- Brings the light of a blue status lamp through the wall of a gripper's housing, so that an operator sees it from the front.
- Datum: the housing's outer surface, 40 mm from the tool axis. The wall there is 9 mm thick.
- The lamp sits at the edge of a circuit board, about 1 mm behind the wall's inner face. The housing is lowered over that board, so nothing may stick out inside.
- The hole in the wall will be bored to suit this part, from outside.
- The visible spot should be 3 to 5 mm across and flush.
- Coolant splashes must not get past it, and a push from outside must not send it into the housing.
- 500 a year.

A clear rod with a step does the whole job. The outer 3 mm are 3.96 mm across and give the visible spot. The rest is 2.96 mm, so the step rests on a shoulder in the wall and the pipe cannot be pushed through.

Its length of 9 mm equals the wall, which puts the inner end right in front of the lamp without standing in the board's way.

It is turned from polycarbonate rod, which is clear and survives knocks; a mould for 500 small pins a year would not pay. Bored to 4 and 3 mm, the hole leaves 0.02 mm a side for adhesive, which holds the pipe and seals it. A 0.4 mm chamfer at the inner end helps it find the hole.

The model, in build123d:

```python
"""Light pipe."""

from functools import cache
from build123d import *

LEAD_IN = 0.4
GLUE_PLAY = 0.04
LIGHT_D = 4
LIGHT_HEAD, LIGHT_STEM_D, LIGHT_L = 3, 3, 9
DOWN = (Align.CENTER, Align.CENTER, Align.MAX)


@cache
def make_light_pipe():
    with BuildPart() as pipe:
        Cylinder((LIGHT_D - GLUE_PLAY) / 2, LIGHT_HEAD, align=DOWN)
        Cylinder((LIGHT_STEM_D - GLUE_PLAY) / 2, LIGHT_L, align=DOWN)
        chamfer(pipe.edges().sort_by(Axis.Z)[0], LEAD_IN)
    return pipe.part


result = make_light_pipe()
```
